Behind a servo motor's rear bearing sits a resolver in an open well. A lid must close it, and come off for setting.

The lid has to:
- lie in a round recess 91 across and 1.5 deep, and rise at most 1 mm above its edge;
- press an O-ring, 72 bore and 1.5 cord, into a groove 1.15 deep in the recess's floor, evenly all round, to IP65;
- be held by four M3 cap screws on an 84 circle, at 90° to each other;
- withstand damp workshop air and match the motor's painted body.

500 are needed each year.

The ring must be squeezed by 0.35 mm everywhere, yet the screws stand 59 mm apart. A lid that bows between them would leak there. Steel is three times as stiff as aluminium at the same thickness, so I use DC01 sheet, 1.5 thick, which fills the recess and ends flush.

A plain disc needs no tool: it is laser-cut with its four 3.4 holes, tumbled, zinc plated and painted outside. At 90.4 across it has 0.3 mm of air all round, enough for the coating and for lifting it out.

The model, in FreeCAD:

```python
"""Resolver cover."""

import math

import FreeCAD as App
import Part
from FreeCAD import Vector

M3_CLEAR = 3.4
DIAGONALS = [45, 135, 225, 315]
COVER_D = 90.4
COVER_T = 1.5
COVER_SCREW_PCD = 84


def polar(r, angle):
    return r * math.cos(math.radians(angle)), r * math.sin(math.radians(angle))


def on_circle(pcd, angles):
    return [polar(pcd / 2, angle) for angle in angles]


cover = Part.makeCylinder(COVER_D / 2, COVER_T)
for x, y in on_circle(COVER_SCREW_PCD, DIAGONALS):
    cover = cover.cut(Part.makeCylinder(M3_CLEAR / 2, COVER_T + 2, Vector(x, y, -1)))

result = cover
Part.show(result)
```
